Design the forearm of a six-axis arm, 300 a year, with x measured along its roll axis from the elbow's axis. A 70 mm reducer stands out of the elbow's front at x = 64 and ends at x = 92 with a 54 mm spigot and twelve M3 threads and a 3 mm dowel on 44 mm, with a harness tube of 20.5 mm through it, which hangs on the forearm by four M3 screws on 29 mm; at x = 260 a wrist 58 mm wide and 64 mm across, whose nose, 58 mm across, ends 68 mm from its axis, swings ±135° on a 42 mm reducer, whose 54 mm flange seats at y = 35 with a 43 mm pilot, and six M2.5 screws and a 2.5 mm dowel on 48.5 mm, and on a 42 mm bearing from y = −31 to −38. The forearm carries both wrist motors, each 40 mm square and 87.4 long with a belt, on top a 10 mm socket and four 8 mm air fittings, and on each side a cover held by six M3 screws; it takes 21 N m about its own axis, 8.3 N m at the wrist and a 4 kg load.

The two motors lie across the forearm, one put in from each side. Their axes are at x = 150 and z = ±20.5, so 1 mm remains between them. Seats at y = ±36.5 carry their plates, and the body is 82 mm wide.

The rear end is a cup, 73 mm across inside, that runs back over the roll reducer to x = 66, 2 mm short of the elbow. This saves length, since the reducer lies inside the link. A 50 mm hole in the front wall at x = 184 lets a driver reach the screws, whose heads span 49.5 mm, before the wrist and the motors go in.

The fork is milled inside to 60 mm, 1 mm clear of the wrist on each side; a raw casting would not hold that. The fittings stand upright on a milled pad at x = 118.

A356 is sand cast with cores for the hollow middle, 1.5 mm of stock on the milled faces, then milled from five sides and painted.

The model, in build123d:

```python
"""Forearm."""

import math
from functools import cache
from types import SimpleNamespace as Sizes
from build123d import *

PITCH = {2.5: 0.45, 3: 0.5, 4: 0.7, 5: 0.8, 6: 1, 8: 1.25}
TAP_DRILL = {2.5: 2.05, 3: 2.5, 4: 3.3, 5: 4.2, 6: 5, 8: 6.8}
CLEAR = {2.5: 2.9, 3: 3.4, 4: 4.5, 5: 5.5, 6: 6.6, 8: 9, 10: 11}
FINE = 1  # pitch of the threads of sockets and air fittings
LEAD = 0.5  # lead-in of seats and spigots
SLIP = 0.04
STOCK = 1.5  # machining stock on the castings
DRAFT, POCKET_DRAFT = 0.02, 0.035  # per mm of depth
PLATE = 3.04
FOREARM = 260
BEARINGS = {"684": (4, 9, 4), "686": (6, 13, 5), "6805": (25, 37, 7), "6806": (30, 42, 7), "6807": (35, 47, 7), "6811": (55, 72, 9)}
SIZE_20 = Sizes(name="20", od=70, length=28, stand=3, case_bc=64, case_n=8, case_m=3, pilot=53.5, spigot=2, o_ring=55, cup=51, wave=(-10, -3),
                out_d=54, out_bore=28, out_t=12, out_bc=44, out_n=12, out_m=3, inner="6805", outer="6806", bore=22, seat=28, flat=13, collar=32, seal=0, pin=(3, 8),
                flange=87, flange_z=(4, 10), flange_bc=79, flange_n=4, flange_m=4, hub=51, bearing_z=3.5, end=14, pulley_z=15, teeth=45, wide=10, belt=6,
                grams=(215, 105, 130, 19, 65))
SIZE_11 = Sizes(name="11", od=42, length=18, stand=2, case_bc=36, case_n=6, case_m=2.5, pilot=30, spigot=1.5, o_ring=0, cup=28, wave=(-6, -2),
                out_d=27, out_bore=5, out_t=10, out_bc=13, out_n=6, out_m=3, inner="684", outer="686", bore=0, seat=5, flat=2.1, collar=8, seal=0, pin=(2.5, 6),
                flange=54, flange_z=(2, 5), flange_bc=48.5, flange_n=6, flange_m=2.5, hub=19, bearing_z=-0.5, end=7, pulley_z=9, teeth=26, wide=8, belt=6,
                grams=(44, 46, 45, 6, 15))
OUT_PILOT = {"25": 2, "20": 2, "20 long": 2, "11": 1.5}
CENTRING = Sizes(head=2, lap=2.5, nose=3.5, dowel=(SIZE_11.out_bore, 8))  # the plugs that centre the outputs of J2 and J3, and the dowel that centres J5's
FRAME_40 = dict(square=40, pilot=30, bc=46, n=2, m=3, shaft=8, plate=PLATE, plate_w=40, plate_l=64, ear=26.5, ear_w=14, slot_m=3)
MOTOR_50 = Sizes(watts=50, length=87.4, out=13.5, key=0, grams=530, land=None, **FRAME_40)
TENSION = 1.5  # a motor plate slides so far each way
J4_TUBE = Sizes(d=20.5, bore=18, flange=36, t=3, bc=29, grip=15.4)
ZERO_PIN = 4  # with J1, J2 or J3 at 0 a pin of this size, and at J5 one of 3, drops through a reamed hole in one link into one in the next
WALL = 5
SEAT_Y = 62
RIM_Y = 72
ELBOW = Sizes(front=64, back=-60, top=54, bottom=-79, half=47, flat=34, boss=46, motor_x=33.5, motor_z=-52, cover=-90, lamp=(6, 16), taps=(18, 32))
FORE = Sizes(back=66, half=41, seat=36.5, gap=30, root=184, faced=197, cover=54.5, cover_front=53.5, crease=172, wall=3.5, motor_x=150, motor_z=20.5,
             user_x=118, user_z=45, air_y=(-24, -13, 13, 24), plug=50)
FORE_OUTLINE = [(68.5, -39, 4), (128, -18, 30), (172, -18, 30), (248, -114, -80), (FOREARM, 0, 34), (248, 114, -80), (172, 18, 30), (128, 18, 30), (68.5, 39, 4)]
PLUG_WINDOW, J5_ZERO_R = Sizes(x=119, l=26, w=30), 24  # a finger reaches the motors' plugs through these windows
FORE_SCREWS = [(71, 0, 180), (181, 43, 75), (181, -43, 285), (249, 29, 95), (249, -29, 265), (291, 0, 0)]
WRIST = Sizes(r=32, half=29, nose=33, nose_d=57, out_y=15, floor=11, bore=20, journal_bc=25, housing_d=58, flange_t=8)


def facing(origin, way, across):
    return Plane(origin=origin, z_dir=way, x_dir=across).location


def up(z, x=0, y=0):
    return Pos(x, y, z)


def down(z, x=0, y=0):
    return facing((x, y, z), (0, 0, -1), (1, 0, 0))


def left(y, x=0, z=0):
    return facing((x, y, z), (0, 1, 0), (1, 0, 0))


def right(y, x=0, z=0):
    return facing((x, -y, z), (0, -1, 0), (1, 0, 0))


def front(x, y=0, z=0):
    return facing((x, y, z), (1, 0, 0), (0, 1, 0))


def back(x, y=0, z=0):
    return facing((x, y, z), (-1, 0, 0), (0, 1, 0))


def polar(r, angle):
    return r * math.cos(math.radians(angle)), r * math.sin(math.radians(angle))


def circle_of(face, bc, n, start=None):
    """n places on a bolt circle of that face; the first stands half a step round unless start says where."""
    return [face * Pos(*polar(bc / 2, (180 / n if start is None else start) + k * 360 / n)) for k in range(n)]


def raised(places, by):
    return [place * Pos(0, 0, by) for place in places]


def box_outline(x0, x1, z0, z1, r):
    return [(x0 + r, z0 + r, r), (x1 - r, z0 + r, r), (x1 - r, z1 - r, r), (x0 + r, z1 - r, r)]


def centred(length, width, r, x=0, z=0):
    return box_outline(x - length / 2, x + length / 2, z - width / 2, z + width / 2, r)


def tangent(first, second):
    """The ends of the straight by which an outline runs from one circle to the next."""
    (a, ra), (b, rb) = ((Vector(x, y), r) for x, y, r in (first, second))
    angle = math.atan2((b - a).Y, (b - a).X) - math.acos((ra - rb) / (b - a).length)
    out = Vector(math.cos(angle), math.sin(angle))
    return a + out * ra, b + out * rb


def outline(circles, inset=0):
    """The face inside an outline of circles and their common tangents."""
    rounds = [(x, y, r - inset) for x, y, r in circles]
    if len(rounds) == 1:
        return Face(Wire.make_circle(rounds[0][2], Plane(Vector(rounds[0][:2]))))
    lines = [tangent(a, b) for a, b in zip(rounds, rounds[1:] + rounds[:1])]
    edges = []
    for (p, q), (start, _) in zip(lines, lines[1:] + lines[:1]):
        edges += [Edge.make_line(p, q), Edge.make_tangent_arc(q, q - p, start)]
    return Face(Wire(edges))


SIDEWAYS = Plane(origin=(0, 0, 0), x_dir=(1, 0, 0), z_dir=(0, -1, 0))


def prism(circles, rows, across=True, edge=0):
    """An outline lofted through rows of (height, inset): along y if across, else along z. edge rounds both ends."""
    planes = [SIDEWAYS.offset(-h) if across else Plane.XY.offset(h) for h, _ in rows]
    with BuildPart() as body:
        loft([plane.location * outline(circles, inset) for plane, (_, inset) in zip(planes, rows)], ruled=True)
        if edge:
            layers = body.edges().group_by(Axis.Y if across else Axis.Z)
            fillet(layers[0] + layers[-1], edge)
    return body.part


def drafted(circles, half, edge=0, inset=0):
    """A body that leaves the sand to both sides of y = 0."""
    return prism(circles, [(-half, inset), (0, inset - half * DRAFT), (half, inset)], edge=edge)


def section(points, plane=Plane.XY):
    """A polygon of points (x, y); a third number breaks that corner, and a negative one rounds it."""
    with BuildSketch() as sketch:
        Polygon(*(p[:2] for p in points), align=None)
        for x, y, size in (p for p in points if len(p) == 3):
            corner = sketch.vertices().sort_by_distance((x, y))[0]
            chamfer(corner, size) if size > 0 else fillet(corner, -size)
    return plane.location * sketch.face()


def turned(points):
    """A body of revolution about z, from its half section of (radius, z)."""
    with BuildPart() as body:
        revolve(section(points, Plane.XZ), Axis.Z)
    return body.part


def place(tool, places, mode=Mode.ADD):
    with Locations(*places):
        add(tool, mode=mode)


def bore(places, d, depth, lead=0, above=0):
    """Flat-bottomed holes into the faces at those places; above clears what stands over the face."""
    mouth = [(d / 2, -lead), (d / 2 + lead, 0)] if lead else []
    place(turned([(0, -depth), (d / 2, -depth), *mouth, *([(d / 2 + lead, above)] if above or not lead else []), (0, above)]), places, Mode.SUBTRACT)


def tap(places, m, depth, above=0):
    """Blind tapped holes, drilled two and a half pitches deeper than the thread."""
    r, end = TAP_DRILL[m] / 2, depth + 2.5 * PITCH[m]
    place(turned([(0, -end - r * math.tan(math.radians(20))), (r, -end), (r, -depth), (m / 2, -depth), (m / 2, above), (0, above)]), places, Mode.SUBTRACT)


def thread(places, m, depth, pitch=None):
    """Holes that are tapped right through a wall; pitch if the thread is not a coarse one."""
    place(turned([(0, -depth), (m / 2, -depth), (m / 2, 0), (0, 0)]), places, Mode.SUBTRACT)


def ream(places, d, depth, through=True):
    """Reamed holes for pins; a blind one is drilled 1.5 deeper."""
    r, drill = d / 2, d / 2 - 0.1
    end = [(0, -depth)] if through else [(0, -depth - 1.5 - drill * math.tan(math.radians(20))), (drill, -depth - 1.5), (drill, -depth)]
    place(turned([*end, (r, -depth), (r, 0), (0, 0)]), places, Mode.SUBTRACT)


def face_off(face, circles, height):
    """Mills away what stands over that face inside the outline."""
    extrude(face * outline(circles), height, dir=Plane(face).z_dir, mode=Mode.SUBTRACT)


def spot(places, d, height=2 * STOCK):
    bore(raised(places, height), d, height)


J4_CASE = back(ELBOW.front)
J5_CASE = left(WRIST.out_y + SIZE_11.length, FOREARM)
J5_MOTOR, J6_MOTOR = left(FORE.seat, FORE.motor_x, FORE.motor_z), right(FORE.seat, FORE.motor_x, -FORE.motor_z)
J5_BEARING_FACE = FORE.gap + 1 + BEARINGS["6806"][2]
J4_OUT = ELBOW.front + SIZE_20.length
FLOOR = {"25": 6, "20": 6, "20 long": 6, "11": WRIST.out_y - WRIST.floor}  # a link's thickness under the output screws
USER_AT, AIR_AT = up(FORE.user_z, FORE.user_x), [up(FORE.user_z, FORE.user_x, y) for y in FORE.air_y]


def ears(at, motor, in_line=False):
    """The two screws that hold a motor plate: beside the belt's line, or on it."""
    return [at * (Pos(side * motor.ear, 0) if in_line else Pos(0, side * motor.ear)) for side in (-1, 1)]


def output_pin(face, size):
    return face * Pos(max(size.out_bc / 2, 8.5), 0)


def flange_pin(face, size):
    return face * Pos(size.flange_bc / 2, 0)


def tube_screws(face, tube):
    return circle_of(face, tube.bc, 4, 0)


def output_seat(case, size, spread, forked=False):
    """Face, pilot, dowel and screw holes for a reducer's output; case is where that reducer's z = 0 lies.
    In a fork the pilot is a hole through the floor, which is cut from the second bearing's side in one holding with that bearing's seat."""
    face, recess, floor = case * Pos(0, 0, -size.length), OUT_PILOT[size.name], FLOOR[size.name]
    spot([face * up(recess)], spread)
    bore(circle_of(face, size.out_bc, size.out_n), CLEAR[size.out_m], floor)
    if forked:
        bore([face * up(recess)], size.out_d + 1, recess)
        bore([output_pin(face, size)], size.pin[0] + 0.1, floor)
        bore([face * down(-floor)], size.out_bore, floor, LEAD) if size.bore else ream([face * down(-floor)], CENTRING.dowel[0], floor)
    else:
        bore([face * up(recess)], size.out_d, recess, LEAD)
        ream([output_pin(face, size)], size.pin[0], floor)


def tube_seat(case, size, tube):
    face = case * Pos(0, 0, -size.length)
    bore([face], tube.d + 0.5, FLOOR[size.name], 0.3)
    thread(tube_screws(face, tube), 3, FLOOR[size.name] + STOCK)


def flange_seat(face, flange, pilot, bc, n, m, depth):
    """The seat of a cartridge or journal in the floor of a cheek."""
    spot([face], flange + 1, RIM_Y - SEAT_Y)
    bore([face], pilot, depth, LEAD)
    thread(circle_of(face, bc, n), m, depth)


def cheek_bore(size):
    return size.od + 1 if size.spigot else round(size.od + SLIP)


def cartridge_seat(case, size, depth):
    flange_seat(case * Pos(0, 0, size.flange_z[0]), size.flange, cheek_bore(size), size.flange_bc, size.flange_n, size.flange_m, depth)
    ream([flange_pin(case * up(size.flange_z[0]), size)], size.pin[0], depth)


def has_ears(motor):
    """Whether the plate's two ends reach beyond its land."""
    return not motor.land or max(y + r for _, y, r in motor.land) < motor.plate_l / 2


def motor_seat(at, motor, depth, in_line=False, blind=False):
    reach, wide = 2 * motor.ear + motor.ear_w, motor.ear_w + 2 * TENSION + 1
    if motor.land:
        face_off(at, [(x, y, r + TENSION + 0.5) for x, y, r in motor.land], 2 * STOCK)
    if has_ears(motor):
        face_off(at, centred(reach + 2 * TENSION, wide - TENSION, 5) if in_line else centred(wide, min(reach, 2 * motor.ear + 17), 5), 2 * STOCK)
    (tap if blind else thread)(ears(at, motor, in_line), motor.slot_m, depth)


def rim_faces(y, screws, m, depth):
    """Both rims, faced, with the threads for the covers; those at x = 71 run out into the cup through its 4.5 mm wall."""
    for side in (left, right):
        face_off(side(y), centred(800, 800, 1), 2 * STOCK)
        tap([side(y, x, z) for x, z, _ in screws], m, depth)


def trays(circles, screws, floor, rim, wall, boss, start=None):
    """The drafted pockets in both cheeks, less the bosses for the covers' screws."""
    top = rim + 2 * STOCK
    slope = (top - floor) * POCKET_DRAFT
    with BuildPart() as pocket:
        add(prism(start or circles, [(floor, wall + slope), (top + 2, wall)], edge=1.5))
        place(turned([(0, -1), (boss + slope, -1), (boss, top - floor + 3), (0, top - floor + 3)]), [left(floor, x, z) for x, z, _ in screws], Mode.SUBTRACT)
        mirror(about=Plane.XZ)
    return pocket.part


def window(circles, y0, y1):
    """A core through a floor at y0, with its print out to y1."""
    return prism(circles, [(y0, 0), (y1, abs(y1 - y0) * POCKET_DRAFT)])


def round_window(x, z, d, y0, y1):
    return window([(x, z, d / 2 - STOCK)], y0, y1)


@cache
def forearm_outside():
    f = FORE
    tray = [(J4_OUT + 16, -36, 10), *FORE_OUTLINE[1:-1], (J4_OUT + 16, 36, 10)]
    with BuildPart() as body:
        add(drafted(FORE_OUTLINE, f.half + STOCK))
        add(trays(FORE_OUTLINE, FORE_SCREWS[1:], f.seat + STOCK, f.half, f.wall, 3.5, tray), mode=Mode.SUBTRACT)
        add(prism([(FOREARM, 0, 25)], [(-f.seat, 0), (-J5_BEARING_FACE - STOCK, 0.1)]))
    return body.part


@cache
def forearm_core():
    f, floor = FORE, J4_OUT + FLOOR["20"] + STOCK
    with BuildPart() as core:
        add(drafted(box_outline(f.root + 0.6, FOREARM + 52, -66, 66, 6), f.gap - STOCK, edge=4))
        add(prism([(floor + 4, -35, 4), (135, -38.5, 4), (f.root - WALL - 4, -38.5, 4), (f.root - WALL - 4, 38.5, 4), (135, 38.5, 4), (floor + 4, 35, 4)], [(-f.gap, 0), (f.gap, 0)], edge=3))
        add(drafted(centred(44, 84, 3.5, f.motor_x), f.half + 12))
        place(turned([(0, 0), (f.plug / 2 - STOCK, 0), (f.plug / 2 - STOCK, 16), (0, 16)]), [front(f.root - 10)])
        depth = J4_OUT - OUT_PILOT["20"] - STOCK - f.back
        place(turned([(0, -depth), (SIZE_20.od / 2 + 1.5, -depth, -1), (SIZE_20.od / 2 + 1.5, 18), (0, 20)]), [back(f.back)])
        add(round_window(FOREARM, 0, SIZE_11.od + 1, f.gap - 2, f.half + 12))
        add(round_window(FOREARM, 0, BEARINGS["6806"][1], 2 - f.gap, -f.half - 12))
    return core.part


f, cast_gap = FORE, FORE.gap - STOCK
with BuildPart() as arm:
    add(forearm_outside())
    add(forearm_core(), mode=Mode.SUBTRACT)
    face_off(back(f.back), centred(200, 200, 1), 3 * STOCK)
    rim_faces(f.half, FORE_SCREWS, 3, 6)
    face_off(up(-f.user_z), box_outline(f.faced, FOREARM + 46, -f.gap, f.gap, 10), 2 * f.user_z)  # the inside of the fork, wherever the wrist swings
    output_seat(J4_CASE, SIZE_20, SIZE_20.od + 1)
    tube_seat(J4_CASE, SIZE_20, J4_TUBE)
    bore([front(f.root)], f.plug, f.root - J4_OUT - FLOOR["20"], above=2 * STOCK)
    cartridge_seat(J5_CASE, SIZE_11, J5_CASE.position.Y + SIZE_11.flange_z[0] - cast_gap)
    spot([right(J5_BEARING_FACE, FOREARM)], 54)
    bore([right(J5_BEARING_FACE, FOREARM)], BEARINGS["6806"][1], J5_BEARING_FACE - cast_gap, LEAD)  # the outer ring slides in it
    ream([right(J5_BEARING_FACE, FOREARM - J5_ZERO_R)], ZERO_PIN - 1, J5_BEARING_FACE - cast_gap)
    for at, side, z in ((J5_MOTOR, left, -f.motor_z), (J6_MOTOR, right, f.motor_z)):
        motor_seat(at, MOTOR_50, f.seat - f.gap + 2, in_line=True)
        face_off(side(f.gap - 0.5, PLUG_WINDOW.x, z), centred(PLUG_WINDOW.l, PLUG_WINDOW.w, 5), f.half - f.gap)
    face_off(USER_AT, centred(18, 64, 6), WALL)
    thread([USER_AT], 10, WALL + 3, FINE)
    thread(AIR_AT, 8, WALL + 3, FINE)

result = arm.part
```
